When a loaded box is carried, this front fastener holds its tub up to its lid with 28 N. It turns on a 4 mm pin on the lid, between ears 76 mm apart; a rib up to 2 mm thick props the pin in the middle. Seen from that axis, the tub's catch is a down-turned lip 1.6 mm thick with a round end, centred 18.8 mm away and 10° behind straight down, running the full width. The tub's wall stands 8 mm behind the axis. One thumb, often wet, must open and shut it at no more than 25 N, about 10,000 times, and it must not swing loose when the box stands unloaded. It must go on without tools; 100,000 are needed a year.

Holding the load and staying shut are kept apart. A shelf 72 mm wide lies under the catch, tilted 16° where the lip sits at 10°. The load acts 18.8 × sin 6° = 2 mm off the pivot, so 28 N closes the latch with about 55 N·mm.

Two slits free the middle 42 mm of the shelf as a claw. Its 1.25 mm barb overlaps the lip by 1.15 mm and snaps behind it. Gussets stiffen the shelf's ends, which carry the tub.

Two clips, each 18 mm wide, snap over the pin through 3.4 mm throats. They open to the back, across the load. A notch in the top edge clears the pin's rib.

Polypropylene suits the flexing claw. The piece is injection moulded with a 2.1 mm curved face and a thumb lip at the bottom; a slide from each end forms the clips and the top of the shelf, which its tilt and barb would otherwise lock in the mould. Thumb force and life still need testing.

The part in build123d (millimetres):

```python
"""Latch."""

from math import isclose, radians, tan
from build123d import *

DRAFT = 1
PIN_D, PLAY, THROAT = 4, 0.3, 3.4  # the lid's pin, and the clips that snap over it
BORE_R = (PIN_D + PLAY) / 2
LATCH_W, LATCH_DROP, LATCH_WALL, LATCH_R, LATCH_TILT = 75, 39, 2.1, 66, 9
NOTCH_W, NOTCH_DROP = 6, 3
LIP_W, LIP_DIP, LIP_Y, LIP_Z, LIP_R, LIP_LEAN = 30, 1.5, 0.3, -35.5, 45, 15
CLIP_X, CLIP_W = 27, 18
SHELF_W, SHELF_R, SHELF_TILT, SHELF_T = 72, 19.7, 16, 1.4  # the shelf on its back, which lies under the tub's catch
CLAW_W, SLIT_W, BARB, GUSSET_X, GUSSET_T, GUSSET_DROP = 42, 1.5, 1.25, (24.5, 32), 1.2, 31
SHELF = Rot(Z=SHELF_TILT) * Pos(0, -SHELF_R)  # tilted further than the lip lies behind the pivot, so the load draws the latch shut
SHELF_ROOT, SHELF_TIP = -8.6, (1.1, 0.2 - SHELF_T)  # along the shelf; its tip's lower edge
ROLL_R = BORE_R + LATCH_WALL
UP = (Align.CENTER, Align.MIN)


def run(height, angle=DRAFT):
    """How far a face that leans by angle moves over height."""
    return height * tan(radians(angle))


def latch_body(t):
    """All that lies behind the latch's face, t under it: a rolled top, a long curve and the thumb lip."""
    centre = Vector(LATCH_R - ROLL_R, 0).rotate(Axis.Z, -LATCH_TILT)
    with BuildPart() as body:
        with BuildSketch(Plane.YZ):
            with BuildLine():
                roll = CenterArc((0, 0), ROLL_R - t, 90, 90 - LATCH_TILT)
                face = CenterArc(centre, LATCH_R - t, 180 - LATCH_TILT, 55)
                Polyline(face @ 1, (25, (face @ 1).Y), (25, -10), (0, -10), roll @ 0)
            make_face()
        extrude(amount=LATCH_W, both=True)
        with BuildSketch(Plane((0, LIP_Y, LIP_Z), (1, 0, 0), Vector(0, 0, 1).rotate(Axis.X, -LIP_LEAN))):
            with Locations((0, LIP_R)):
                Circle(LIP_R - t)
            Rectangle(2 * LIP_R, LIP_R / 1.5, mode=Mode.INTERSECT)
        extrude(amount=15, both=True)
        split(bisect_by=Plane.XY.offset(-LATCH_DROP - 4))
        fillet(body.edges().filter_by(GeomType.BSPLINE), 6 + t)
    return body.part


def gussets():
    """Ribs that stiffen the shelf's ends, which carry the tub, and ride over the catch when the lid comes down on a hanging latch."""
    root, tip = ((SHELF * Pos(*point)).position for point in ((SHELF_ROOT, -SHELF_T / 2), SHELF_TIP))
    with BuildPart() as ribs:
        with BuildSketch(Plane.YZ):
            Polygon(root, (0, -GUSSET_DROP), tip, align=None)
        extrude(amount=SHELF_W / 2, both=True)
        with BuildSketch(Plane.XZ.offset(3)), Locations([(side * x, 0) for side in (-1, 1) for x in GUSSET_X]):
            Rectangle(GUSSET_T, 2 * LATCH_DROP)
        extrude(amount=-12, taper=DRAFT / 2, mode=Mode.INTERSECT)
    return ribs.part


ends = [Plane.YZ.offset(x) for x in (-CLIP_X, CLIP_X)]
with BuildPart() as latch:
    add(latch_body(0))
    add(latch_body(LATCH_WALL), mode=Mode.SUBTRACT)
    with BuildSketch(Plane.XZ) as front:
        with BuildLine():
            lip = SagittaArc((-LIP_W / 2, -LATCH_DROP), (LIP_W / 2, -LATCH_DROP), -LIP_DIP)
            Polyline(lip @ 1, (LATCH_W / 2, -LATCH_DROP), (LATCH_W / 2, 10), (-LATCH_W / 2, 10), (-LATCH_W / 2, -LATCH_DROP), lip @ 0)
        make_face()
        fillet(front.vertices().sort_by_distance((0, -LATCH_DROP))[2:4], 3)
        fillet(front.vertices().sort_by_distance((0, -LATCH_DROP))[:2], 30)
        with Locations((0, 10)):
            SlotOverall(2 * (10 + NOTCH_DROP), NOTCH_W, rotation=90, mode=Mode.SUBTRACT)
    extrude(amount=10, both=True, mode=Mode.INTERSECT)
    fillet(latch.edges().filter_by(GeomType.CIRCLE).filter_by(lambda e: isclose(e.radius, ROLL_R)), 1.3)
    # Clips that snap on the lid's pin
    with BuildSketch(*ends):
        gap = THROAT / 2
        Circle(ROLL_R)
        Polygon((0, 0), (-3.5, 0), (-3.5, -ROLL_R - 0.1), (0, -ROLL_R), align=None)
        Circle(BORE_R, mode=Mode.SUBTRACT)
        Polygon((0, -gap), (gap, -gap), (ROLL_R, -gap - 1.2), (ROLL_R, gap + 1.2), (gap, gap), (0, gap), align=None, mode=Mode.SUBTRACT)
    extrude(amount=CLIP_W / 2, both=True)
    # The shelf that the tub hangs on
    with BuildSketch(Plane.YZ), Locations(SHELF):
        Polygon((SHELF_ROOT, -SHELF_T), SHELF_TIP, (1.3, -0.5), (0.2, 0), (SHELF_ROOT, 0), align=None)
    extrude(amount=SHELF_W / 2, both=True)
    fillet(latch.edges(Select.NEW), 0.6)
    # Two slits free the middle of the shelf as a springy claw, whose barb snaps behind the lip of the catch
    with BuildSketch(Plane.YZ), Locations(SHELF):
        Polygon((-1.6, 0), (-1.6, -0.5), (1.3, -0.5), (1.6, 0.4), (-0.2, BARB), (-0.5, BARB), align=None)
    extrude(amount=CLAW_W / 2, both=True)
    with BuildSketch(Plane.XY.offset(-SHELF_R)) as slits:
        with Locations((0, -0.8)), GridLocations(CLAW_W + SLIT_W, 0, 2, 1):
            Trapezoid(SLIT_W + 2 * run(10), 10, 90 + DRAFT, align=UP)
        fillet(slits.vertices().group_by(Axis.Y)[0], 0.6)
    extrude(amount=5, both=True, mode=Mode.SUBTRACT)
    add(gussets())

result = latch.part
```
